Each HO gondola rides on two of these, 40,000 a year, which must look like cast side frames with springs and bearing caps, roll without oil and let hobbyists put the wheelsets in by hand. Heights are from the axles: the truck turns on a pin 3.2 mm in diameter that comes down from a 5.8 mm plate at +2.6 mm to −0.5 mm, where a 4.0 mm screw head closes it, and it should rock slightly over uneven track. Two axles, 20.4 mm apart and 25.6 mm long, end in 55° points with a 0.2 mm tip, each carrying 0.15 N, and their wheels are 11.8 mm in diameter over the flanges; each wheelset is 20.5 mm wide over its hubs.

A one-piece frame needs no separate bearings, and acetal runs dry against metal points. The pockets are 60° cones, so a 55° point touches only near its tip. They leave 0.1 mm of end play at each end.

An axle goes in from below. A sloping way in spreads each side frame by 0.35 mm until the point passes a small barb. That strains the 2 mm frame by about 1.6 % over the 8 mm from the bolster, which acetal recovers from. The car's weight then presses the points into the pocket roofs, away from the way in.

The side frames' inner faces are 21.2 mm apart, 0.35 mm clear of the wheelset's hubs on each side. The hub has a 3.4 mm bore and a shoulder 0.2 mm above the screw head, which gives about 2° of rock over the plate.

Slides form the outsides with their springs and caps. They leave first, so the side frames can spring off the pocket cores.

The part in CadQuery (millimetres):

```python
"""Truck frame."""

from math import radians, tan
import cadquery as cq

DRAFT = 1
PLAY = 0.2  # moulded running fits
SIDES = (-1, 1)
TREAD_D = 10.5
FLANGE_H = 0.65
AXLE_L = 25.6
POINT_D = 0.2
AXLE_Z = TREAD_D / 2 + FLANGE_H
TRUCK_SCREW_HEAD = 4
PLATE_Z = 8.5
PLATE_D = 5.8
KING_D, KING_Z = 3.2, 5.4
WHEELBASE, FRAME_X, FRAME_T, CAP_X = 20.4, 10.6, 2, 13.9
FRAME_TOP, FRAME_BOTTOM, FRAME_END, JOURNAL_D = 3.9, -3.6, 12.4, 3.4
BEAM_W, BEAM_TOP, BEAM_BOTTOM, HUB_BOTTOM = 4.4, 2.1, -1.3, -2
SPRING_Z, SPRING_PITCH, SPRINGS, TURN_PITCH, TURNS = -2.3, 1.8, 3, 0.6, 4
RECESS_ZS, JAW_Z, JAW_STEP = (-0.3, 2.3), 0.8, 0.25
GUIDE_Y, GUIDE_W, GUIDE_Z = 4.2, 0.8, -2.65  # brake beam guides, open below
POCKET_ANGLE, END_PLAY, BARB, LEAD_IN = 60, 0.1, 0.35, 20


def mirrored(half):
    """A closed outline from its half at positive first coordinates."""
    return half + [(-u, v) for u, v in reversed(half) if u]


def axle_pocket():
    """The pocket at +x with its way in from below; the point snaps over the step between the two."""
    floor, slope = AXLE_L / 2 + END_PLAY, tan(radians(POCKET_ANGLE / 2))
    depth = floor - FRAME_X + 0.2
    half = [(floor - depth, POINT_D / 2 + depth * slope), (floor, POINT_D / 2)]
    way_in = [(floor - depth, half[0][1] - (END_PLAY + BARB) * slope), (floor - END_PLAY - BARB, POINT_D / 2)]
    way_in += [(x, -y) for x, y in reversed(way_in)]
    pocket = (
        cq.Workplane("XY")
        .polyline(half + [(floor, 0), (floor - depth, 0)])
        .close()
        .revolve(360, (0, 0, 0), (1, 0, 0))
    )
    for z, lean in ((0, 0), (-0.5, tan(radians(LEAD_IN)))):  # straight, then flared
        wire = cq.Wire.makePolygon([cq.Vector(x, y, z) for x, y in way_in], close=True)
        way = cq.Vector(lean, 0, -1) * (JOURNAL_D / 2)
        pocket = pocket.union(cq.Solid.extrudeLinear(wire, [], way))
    return pocket


def between_frames(reach=20):
    """The room between the side frames, drafted both ways from the axles."""
    wide = FRAME_X + reach * tan(radians(DRAFT))
    return (
        cq.Workplane("XZ", origin=(0, reach, 0))
        .polyline(mirrored([(wide, -reach), (FRAME_X, 0), (wide, reach)]))
        .close()
        .extrude(2 * reach)
    )


def side_frame():
    """The side frame at +x."""
    outer, pocket, room = FRAME_X + FRAME_T, axle_pocket(), between_frames()
    axles = [(s * WHEELBASE / 2, 0) for s in SIDES]

    # outline and windows
    outline = cq.Workplane("YZ", origin=(outer, 0, 0)).polyline(
        mirrored([(3.8, FRAME_BOTTOM), (7.6, -0.9), (8, -JOURNAL_D / 2), (FRAME_END, -JOURNAL_D / 2), (FRAME_END, JAW_Z),
                  (FRAME_END - JAW_STEP, JAW_Z + 0.4), (FRAME_END - JAW_STEP, FRAME_TOP - 0.4), (4, FRAME_TOP)])
    ).close()
    for s in SIDES:
        outline = outline.polyline([(s * 3.9, -2.1), (s * 7.8, 0.9), (s * 7.8, 2.3), (s * 3.9, 2.6)]).close()
    frame = outline.extrude(-FRAME_T).edges("|X").fillet(0.35)

    # spring window
    frame = frame.cut(cq.Workplane("YZ", origin=(outer, 0, 0)).rect(5.6, 5.2).extrude(-0.4))

    # bolster end
    frame = frame.union(cq.Workplane("YZ", origin=(outer - 0.4, 0, 1.3)).rect(BEAM_W, 1.8).extrude(0.7))

    # spring seat
    frame = frame.union(
        cq.Workplane("XZ", origin=(0, 2.8, 0))
        .polyline([(outer - 0.4, FRAME_BOTTOM + 0.2), (outer, FRAME_BOTTOM + 0.2), (outer + 0.8, SPRING_Z - 0.6),
                   (outer + 0.8, SPRING_Z), (outer - 0.4, SPRING_Z)])
        .close()
        .extrude(2 * 2.8)
    )

    # moulded springs and their coils
    turns = [(SPRING_Z + (i + 0.5) * TURN_PITCH - 0.35 / 2, 0.8, 0.35) for i in range(TURNS)]
    for z, r, h in [(SPRING_Z, 0.6, 2.7)] + turns:
        frame = frame.union(
            cq.Workplane("XY", origin=(outer - 0.35, 0, z))
            .rarray(SPRING_PITCH, SPRING_PITCH, 1, SPRINGS)
            .circle(r)
            .extrude(h)
        )

    # roller bearings
    for r, h in ((JOURNAL_D / 2 - 0.05, 0.6), (1.4, 1), (1.1, CAP_X - outer)):
        frame = frame.union(cq.Workplane("YZ", origin=(outer, 0, 0)).pushPoints(axles).circle(r).extrude(h))

    for s in SIDES:
        for z in RECESS_ZS:  # recesses in the pedestal ends
            frame = frame.cut(
                cq.Workplane("XY", origin=(FRAME_X + FRAME_T / 2, s * FRAME_END, z))
                .box(0.9, 1, 1.4)
                .edges("|Y")
                .fillet(0.35)
            )
        frame = frame.cut(
            cq.Workplane("XY", origin=(FRAME_X, s * (GUIDE_Y + 1), GUIDE_Z)).rect(2 * GUIDE_W, 2).extrude(-2)
        )

    frame = frame.cut(room)
    for y, _ in axles:
        frame = frame.cut(pocket.translate((0, y, 0)))
    return frame


side = side_frame()

# bolster
truck = cq.Workplane("XY", origin=(0, 0, BEAM_BOTTOM)).rect(2 * FRAME_X + 1, BEAM_W).extrude(BEAM_TOP - BEAM_BOTTOM)

# hollow from below
truck = truck.cut(
    cq.Workplane("XY", origin=(0, 0, BEAM_BOTTOM))
    .rect(2 * FRAME_X - 1, BEAM_W - 2)
    .extrude(BEAM_TOP - BEAM_BOTTOM - 1, taper=DRAFT)
)

# centre hub
r, top = PLATE_D / 2, PLATE_Z - AXLE_Z
truck = truck.union(
    cq.Workplane("XZ")
    .polyline([(0, HUB_BOTTOM), (r - 0.25, HUB_BOTTOM), (r, HUB_BOTTOM + 0.25), (r + 0.03, 0), (r - 0.02, top), (0, top)])
    .close()
    .revolve(360, (0, 0, 0), (0, 1, 0))
)
king_seat = (0, 0, KING_Z - AXLE_Z + PLAY)
truck = truck.cut(cq.Workplane("XY", origin=king_seat).circle((KING_D + PLAY) / 2).extrude(PLATE_Z - KING_Z))
truck = truck.cut(cq.Workplane("XY", origin=king_seat).circle(TRUCK_SCREW_HEAD / 2 + 0.12).extrude(-(PLATE_Z - KING_Z)))

truck = truck.union(side).union(side.rotate((0, 0, 0), (0, 0, 1), 180))

result = truck
```
